This sleeve clamps a pulley hub to a keyed shaft of 34.90 to 35.03 mm, carries peaks of 400 Nm and must release it again without a puller; an iron foundry needs 20,000 a year, cheaply, for damp machine halls. The hub's tapered hole is 85.7 mm at the outer face, 4° a side and 63.5 mm long, with half holes on an 82.55 mm circle: counted counterclockwise, seen from the outer face, from the 10 mm wide key, which stands 3 mm above the shaft, a smooth blind one lies at 55° and 1/2 BSW threaded ones at 150° and 320°. Two 12.7 x 25.4 mm screws with oval points, 10 mm across and 3 mm high, turn in those threads, each pushing the sleeve inward with 17.9 kN, and must end below its outer face; one of them, moved to 55°, has to drive the sleeve out.

The sleeve has to shrink by up to 0.19 mm, so it can't be a closed ring. I slit it at 235°, midway between the two screws, and run the same 1.8 mm cut past the bore to 28 mm from the axis. That leaves a 6.9 mm web as the hinge.

Grey iron, sand cast, suits the price. It stretches little, so the web needs testing on the thinnest shafts.

The bore is 35.05 mm at its smallest, to pass a 35.03 mm shaft. The keyway reaches 20.9 mm from the axis, 0.4 mm above the key.

Facing the hub's threads are smooth 13 mm pockets, 24 mm deep, whose drilled floors take the thrust and hold the screws about 0.5 mm under the face. At 55° the half hole is threaded right through, so a screw there pushes on the hub and jacks the sleeve out.

All three holes are drilled in cast ribs, which turning the cone removes. Sawing comes last, to keep the body stiff.

The part in FreeCAD (millimetres):

```python
"""Bushing. Stands on its small end, about z, with the keyway toward +x."""

import math

import FreeCAD as App
import Part
from FreeCAD import Vector

BIG_D = 85.7
LENGTH = 63.5
HALF_ANGLE = 4
SLOPE = math.tan(math.radians(HALF_ANGLE))
SMALL_D = BIG_D - 2 * LENGTH * SLOPE
RIM_CHAMFER = 0.6  # on both rims
SHAFT_D = 35
BORE_D = SHAFT_D + 0.05  # the low limit of E8
BORE_CHAMFER = 0.4
KEY_WIDTH = 10
KEY_REACH = SHAFT_D / 2 + 3.4  # from the axis, to the middle of the depth's 3.3 to 3.5
SLIT_WIDTH = 1.8
RELIEF_REACH = 28  # from the axis
JACK_ANGLE = 55
SLIT_ANGLE = JACK_ANGLE + 180
POCKET_ANGLES = [SLIT_ANGLE + side * 85 for side in (-1, 1)]
HOLE_CIRCLE = 82.55
THREAD_D = 12.7  # the 55 degree threads are drawn plain at this size
JACK_SINK_D = 13.5
POCKET_D = 13
POCKET_DEPTH = 24  # to the floor's rim, which seats the screw just under the face
DRILL_ANGLE = 140  # the floor is left by the drill's point
POCKET_POINT = POCKET_D / 2 / math.tan(math.radians(DRILL_ANGLE / 2))
Z_AXIS = Vector(0, 0, 1)


def on_hole_circle(angle, z):
    """A place on the axis of a half hole, at height z."""
    turn = App.Placement(Vector(0, 0, 0), App.Rotation(Z_AXIS, angle))
    return turn * App.Placement(Vector(HOLE_CIRCLE / 2, 0, z), App.Rotation())


def slot(reach, width, angle):
    """A cutter for a slot from the axis outward, over the full length."""
    box = Part.makeBox(reach, width, LENGTH, Vector(0, -width / 2, 0))
    return box.rotated(Vector(0, 0, 0), Z_AXIS, angle)


# The rim chamfers take equal lengths off the end face and the taper
rim_x = RIM_CHAMFER * math.sin(math.radians(HALF_ANGLE))
rim_z = RIM_CHAMFER * math.cos(math.radians(HALF_ANGLE))
wall = Part.Face(Part.makePolygon([
    Vector(BORE_D / 2 + BORE_CHAMFER, 0, 0),
    Vector(SMALL_D / 2 - RIM_CHAMFER, 0, 0),
    Vector(SMALL_D / 2 + rim_x, 0, rim_z),
    Vector(BIG_D / 2 - rim_x, 0, LENGTH - rim_z),
    Vector(BIG_D / 2 - RIM_CHAMFER, 0, LENGTH),
    Vector(BORE_D / 2 + BORE_CHAMFER, 0, LENGTH),
    Vector(BORE_D / 2, 0, LENGTH - BORE_CHAMFER),
    Vector(BORE_D / 2, 0, BORE_CHAMFER),
    Vector(BORE_D / 2 + BORE_CHAMFER, 0, 0),
]))
# Turned so that the seam of the round faces falls in the slit
bushing = wall.revolve(Vector(0, 0, 0), Z_AXIS, 360).rotated(Vector(0, 0, 0), Z_AXIS, SLIT_ANGLE)

# Two smooth, blind half holes, whose floors take the screws' thrust
pocket = Part.makeCylinder(POCKET_D / 2, POCKET_DEPTH).fuse(
    Part.makeCone(0, POCKET_D / 2, POCKET_POINT, Vector(0, 0, -POCKET_POINT))
)
for angle in POCKET_ANGLES:
    place = on_hole_circle(angle, LENGTH - POCKET_DEPTH)
    bushing = bushing.cut(pocket.transformed(place.toMatrix()))

# The half hole that jacks the bushing out, threaded from face to face
sink_depth = (JACK_SINK_D - THREAD_D) / 2  # a 90 degree countersink
jack = Part.makeCylinder(THREAD_D / 2, LENGTH, Vector(0, 0, -LENGTH)).fuse(
    Part.makeCone(THREAD_D / 2, JACK_SINK_D / 2, sink_depth, Vector(0, 0, -sink_depth))
)
bushing = bushing.cut(jack.transformed(on_hole_circle(JACK_ANGLE, LENGTH).toMatrix()))

# Keyway, slit and relief slot
bushing = bushing.cut(slot(KEY_REACH, KEY_WIDTH, 0))
bushing = bushing.cut(slot(BIG_D, SLIT_WIDTH, SLIT_ANGLE))
bushing = bushing.cut(slot(RELIEF_REACH, SLIT_WIDTH, JACK_ANGLE))

result = bushing.removeSplitter()
Part.show(result)
```
